Cables rise through the middle of a robot's slewing joint, which is full of grease. This part keeps the two apart. Heights are from the reducer's mounting face.

- It is fixed to the reducer's output, which has a 46 mm bore from -4 to +17 mm. The end face at -4 has an O-ring groove reaching 50.8 mm across, and four M4 threads on a 58 mm circle.
- Below that face there is an 84 mm round hole to work in.
- Above, a fast-turning hub with a 49 mm bore surrounds it.
- A lip seal for a 45 mm shaft sits from 138 to 146 mm and turns round it by ±165°, at up to 120°/s.
- A cable bundle 21.4 mm thick passes through and twists. Push-in bushes for a 40 mm bore line both mouths.
- No grease may reach the cables. 500 are needed a year.

The seal lip needs a smooth, round surface, so the tube is steel C45, turned from hollow bar, with the seal land and pilot ground.

It is 159 mm long, from -7 to +152 mm, and ends 6 mm above the seal. The outside is 45 mm for the lip, which leaves 2 mm all round to the spinning hub. With the 40 mm bore the wall is 2.5 mm.

At the foot, a 45.96 mm pilot, 20 mm long, slides into the reducer's bore and centres the tube. Its 0.04 mm of play would still let the tube lean by about 0.3 mm at the seal, so the far end is held true by the flange, which the screws draw flat against the reducer's end face. The flange is 3 mm thick and 69 mm across, and presses on the O-ring. Its four 4.5 mm holes on the 58 mm circle lie just outside the groove, so grease can't leak out past the screws. The flange passes into the 84 mm hole with room to spare.

The upper end has to spread the seal's lip when the two are put together. A 0.4 mm chamfer would narrow it only to 44.2 mm, and the free lip is tighter than that, so the edge could cut the lip or fold it over and let grease through to the cables. This end therefore has a smooth chamfer at 20° to the axis, 4 mm long, down to 42.1 mm. That leaves 0.6 mm of wall at the mouth, where the bore has a 0.4 mm chamfer too, and stops 2 mm above the seal. The upper bush, whose rim is wider than this end, is pushed in after the seal is on.

CAD program (OpenSCAD, mm):

```openscad
/* J1 cable tube. */

$fn = 96;

PLAY = 0.04;
CLEARANCE = 4.5;  // for M4

HOLLOW = 46;  // through the reducer
PILOT_HEIGHT = 4;

SEAL = 45;  // the lip seal's inside diameter
TUBE_FLANGE = 3;
TUBE_PILOT = 20;
TUBE_RIM = 23;  // flange and bolt circle, over the reducer's hollow
TUBE_CIRCLE = 12;
TUBE_START = -PILOT_HEIGHT - TUBE_FLANGE;
LIP_LEAD = [4, 20];  // long, degrees to the axis: a smooth chamfer that spreads the seal's lip at assembly

BORE = 40;
LENGTH = 159;
EDGE = 0.4;
eps = 0.01;

// A flange that is screwed to the reducer's output over an O-ring, a sliding pilot, and a land for the lip seal.
module cable_tube() {
    flange = (HOLLOW + TUBE_RIM) / 2;
    pilot = (HOLLOW - PLAY) / 2;
    land = SEAL / 2;
    bore = BORE / 2;
    flange_top = TUBE_START + TUBE_FLANGE;
    pilot_top = flange_top + TUBE_PILOT;
    end = TUBE_START + LENGTH;

    rotate_extrude()
        polygon([
            [bore + EDGE, TUBE_START],
            [flange - EDGE, TUBE_START],
            [flange, TUBE_START + EDGE],
            [flange, flange_top - EDGE],
            [flange - EDGE, flange_top],
            [pilot, flange_top],
            [pilot, pilot_top - (pilot - land)],  // a low step is all chamfer
            [land, pilot_top],
            [land, end - LIP_LEAD[0]],
            [land - LIP_LEAD[0] * tan(LIP_LEAD[1]), end],
            [bore + EDGE, end],
            [bore, end - EDGE],
            [bore, TUBE_START + EDGE]
        ]);
}

module tube_screws() {
    for (a = [45 : 90 : 315])
        rotate([0, 0, a])
            translate([(HOLLOW + TUBE_CIRCLE) / 2, 0, TUBE_START - eps])
                cylinder(d = CLEARANCE, h = TUBE_FLANGE + 2 * eps);
}

difference() {
    cable_tube();
    tube_screws();
}
```
